Two wire ropes turn round a bronze sheave at the front of a telescoping boom. This part is the axle on which the sheave runs.

Sizes along the axle, from the sheave's middle:
- Sheave: 45 mm wide, bore 30 mm. It makes about 9 turns per full boom stroke, at up to 40 rpm.
- Two fixed cheeks: from 23 to 31 mm out on each side, reamed 30 mm.
- Load: up to 50 kN, always across the axle, when the boom's ram pushes at its relief pressure.
- A flat steel roof lies 29.5 mm below the axle's centre; the ends are free.
- The bore must be greased from outside, without taking anything apart, since concrete water washes over it.
- Removal with hand tools, for changing ropes.
- 60 a year.

Bronze needs a smooth steel journal and grease, so this is a turned C45 pin with its own grease way. An M6 thread in the head takes a nipple. A 5 mm hole runs on to just past the middle, where a 3 mm cross hole feeds the sheave's bore on both sides.

The shank is 29.9 mm. At 50 kN the bending moment is 25 kN x 15.75 mm = 394 N m, or 150 MPa. If the cross hole lies in the worst direction it takes 17% of the stiffness there, which makes 181 MPa, still well below C45's yield of about 300.

The 40 mm head, 5 mm thick, bears on one cheek and clears the roof by 9.5 mm. Beyond the other cheek a groove takes a spiral retaining ring, with 0.5 mm of end play over the 62 mm grip. Zinc plating protects the exposed ends.

CAD program (OpenSCAD, mm):

```openscad
// Sheave pin. Its head bears on the cheek at z = 0; the sheave's middle lies at z = -31.

$fn = 96;

PLAY = 0.5;  // of sliding and pivoting faces that are cut or welded
BIG_PIN = 30;
RING = [28.6, 1.15];  // spiral retaining ring for a DIN 471 groove: groove, thickness
NOSE_SHEAVE_W = 46;

d = BIG_PIN;
grip = NOSE_SHEAVE_W + 16;
eps = 0.01;

// A head on z = 0, the shank 0.1 under its reamed hole, a groove for the retaining ring, and a lead-in.
module headed_pin(d, grip) {
    groove = RING[0];
    t = RING[1];
    r = d / 2 - 0.05;
    top = -grip - PLAY;

    rotate_extrude()
        difference() {
            polygon([
                [0, top - t - 5], [r - 1, top - t - 5], [r, top - t - 4], [r, 0],
                [d / 2 + 5, 0], [d / 2 + 5, 4], [d / 2 + 4, 5], [0, 5]
            ]);
            translate([groove / 2, top - t - 0.15])
                square([d - groove / 2, t + 0.15]);
        }
}

// drilled for grease
difference() {
    headed_pin(d, grip);

    translate([0, 0, -5])
        cylinder(d = 6, h = 10 + eps);
    translate([0, 0, -grip / 2 - 4])
        cylinder(d = 5, h = grip / 2 + 9 + eps);
    translate([0, 0, -grip / 2])
        rotate([90, 0, 0])
            cylinder(d = 3, h = 2 * d, center = true);
}
```
